The upper arm of a small gesturing robot: it hangs from a fork and holds the servo that twists the forearm. Datum: servo axis at mid-case, z down the arm.
- Fork above: a 2 mm aluminium web, 33 x 20 mm, its long side along y, lying at z = −26.5. Four 2.2 mm holes on a 12 mm circle round a 5 mm centre hole.
- Servo: x ±10, y from −24.5 to 9.5, z ±11.5, horn down. Holes for 2 mm tapping screws in its upper face at x = ±8, y = 7.5 and −22.5. It goes in from below with plugs in both flanks, at y = −13, z = −6.
- Below, a plate on the horn turns 90 degrees each way, from z = 14.5 down.
- One lead runs on to the elbow and must be anchored here.
- Load: 0.5 N m of bending at the fork.
- Ten a year, the same for both arms.

I treat this as a short channel with a thick roof. The servo slides up into it and is screwed through a 2.5 mm shelf at its four upper holes. The side walls are 2.2 mm thick and end at z = 10.5, so 4 mm stays free above the turning plate. Slots in both walls let the plugged leads pass.

The roof is 6.5 mm thick because the fork is screwed straight into it. A 2 x 8 mm screw passes the 2 mm web and bites 6 mm of nylon. Over 12 mm between opposite screws, 0.5 N m pulls with 42 N. A 4.6 mm spigot centres the fork.

The servo's screws go in first, from above. Two have 4.6 mm wells through the roof, and the space over the other two is left open. A rib and the side walls join roof to shelf.

With these openings, sintered PA12 is the natural process: it needs no supports and no tool. A bar on one side takes a cable tie for the elbow's lead.

The part in CadQuery (millimetres):

```python
"""Twist cage. The upper arm: the lift fork is screwed on top, and the twist servo hangs in it, horn down."""

import cadquery as cq

PLAY = 0.15  # a side, where a printed pocket takes a part
LEAD_IN = 0.5
M2_CLEAR = 2.4
M2_WELL = 4.6
PILOT = 1.6
SERVO_W, SERVO_T = 20, 23
SERVO_NOSE, SERVO_TAIL = 9.5, 24.5
SERVO_FACE = SERVO_T / 2
HORN_FACE = 14.5
HORN_CIRCLE = 12
CASE_HOLE_X, NOSE_HOLE_Y, TAIL_HOLE_Y = 8, 7.5, -22.5
TAIL_HOLES = [(x, TAIL_HOLE_Y) for x in (-CASE_HOLE_X, CASE_HOLE_X)]
NOSE_HOLES = [(x, NOSE_HOLE_Y) for x in (-CASE_HOLE_X, CASE_HOLE_X)]
CASE_HOLES = NOSE_HOLES + TAIL_HOLES
HORN_HOLES = [(HORN_CIRCLE / 2, 0), (0, HORN_CIRCLE / 2), (-HORN_CIRCLE / 2, 0), (0, -HORN_CIRCLE / 2)]
HORN_CENTRE_HOLE = 5  # over the horn's own screw
SOCKET_Y = -13
WALL = 2.5
SEAT_X = SERVO_W / 2 + PLAY
BRACKET_X = SEAT_X + 2.2
FORK_T = 2
FORK_REACH = 22
FORK_SPIGOT = (HORN_CENTRE_HOLE - 0.4, 1.5)  # centres a fork on a printed piece
FORK_SPAN = 2 * (HORN_FACE + PLAY)
FORK_OUT = FORK_SPAN / 2 + FORK_T
PLUG_SLOT, PLUG_SLOT_END = 16, -10  # open to the side from which the servo comes
TIE_BAR = (3, 2)
TIE_WAY = (3.2, 1.4)
TIE_CAGE_Z = -17
CRADLE_FLANGE = 22
TWIST_DROP = 63  # lift axis to the twist horn
CAGE_TOP = HORN_FACE + FORK_REACH - TWIST_DROP
CAGE_BLOCK = 6.5


def block(x, y, z):
    """A box between the limits x, y and z."""
    return cq.Workplane("XY").box(abs(x[1] - x[0]), abs(y[1] - y[0]), abs(z[1] - z[0])).translate(
        (sum(x) / 2, sum(y) / 2, sum(z) / 2)
    )


def both(half):
    return (-half, half)


def level(z):
    return cq.Workplane("XY", origin=(0, 0, z))


def holes(points, z, d, height):
    return level(z).pushPoints(points).circle(d / 2).extrude(height)


def pocket(z, width, length, depth):
    """A rectangular pocket below the level z, with a lead-in at its mouth."""
    room = level(z).rect(width, length).extrude(-depth)
    mouth = (
        level(z)
        .rect(width + 2 * LEAD_IN, length + 2 * LEAD_IN)
        .workplane(offset=-LEAD_IN)
        .rect(width, length)
        .loft()
    )
    return room, mouth


def spigot(z, d, length):
    """A pilot that hangs from the level z, with a lead-in."""
    return level(z).circle(d / 2).extrude(-length).faces("<Z").edges().chamfer(LEAD_IN)


def tie_ways(x, z, bar=TIE_BAR):
    """A cable tie's way round a bar. The bar's outer face is at x, and the lead runs along Z."""
    floor = x - bar[1]
    legs = (
        cq.Workplane("YZ", origin=(x, 0, z))
        .rarray(1, 1, 1, 1)
        .rect(bar[0] + 2 * TIE_WAY[1], TIE_WAY[0])
        .extrude(-bar[1])
        .cut(block((floor, x), both(bar[0] / 2), (z - TIE_WAY[0], z + TIE_WAY[0])))
    )
    back = block((floor - TIE_WAY[1], floor), both(bar[0] / 2 + TIE_WAY[1]), (z - TIE_WAY[0] / 2, z + TIE_WAY[0] / 2))
    return legs.union(back)


def plug_slots():
    """The servo slides in and out with its leads plugged, and fingers reach the plugs."""
    return (
        cq.Workplane("YZ")
        .center(SOCKET_Y, PLUG_SLOT_END + SERVO_T)
        .rect(PLUG_SLOT, 2 * SERVO_T)
        .extrude(CRADLE_FLANGE, both=True)
        .edges("|X")
        .fillet(3)
    )


shelf, roof, skirt = -SERVO_FACE - WALL, CAGE_TOP + CAGE_BLOCK, SERVO_FACE - 1
nose, tail = SERVO_NOSE + 0.7, -SERVO_TAIL - 0.7

outline = [
    (-FORK_OUT, CAGE_TOP),
    (FORK_OUT, CAGE_TOP),
    (FORK_OUT, CAGE_TOP + 3),
    (nose, shelf - 2),
    (nose, skirt),
    (tail, skirt),
    (tail, CAGE_TOP + 3),
    (-FORK_OUT, CAGE_TOP + 3),
]
room, mouth = pocket(skirt, 2 * SEAT_X, 3 * SERVO_TAIL, skirt + SERVO_FACE)

result = (
    cq.Workplane("YZ")
    .polyline(outline)
    .close()
    .extrude(BRACKET_X, both=True)
    .edges("|X")
    .fillet(1)
    .cut(room)
    .cut(mouth)
    .cut(block(both(SEAT_X), (-13, 2 * nose), (roof, shelf)))
    .cut(block(both(SEAT_X), (2 * tail, -FORK_OUT), (CAGE_TOP, shelf)))
    .cut(plug_slots())
    .cut(tie_ways(BRACKET_X, TIE_CAGE_Z))
    .cut(holes(CASE_HOLES, shelf, M2_CLEAR, WALL))
    .cut(holes(NOSE_HOLES, shelf, M2_WELL, CAGE_TOP - shelf))  # room for a screw's head and its driver
    .union(spigot(CAGE_TOP, *FORK_SPIGOT))
    .cut(holes(HORN_HOLES, CAGE_TOP, PILOT, CAGE_BLOCK))
)
```
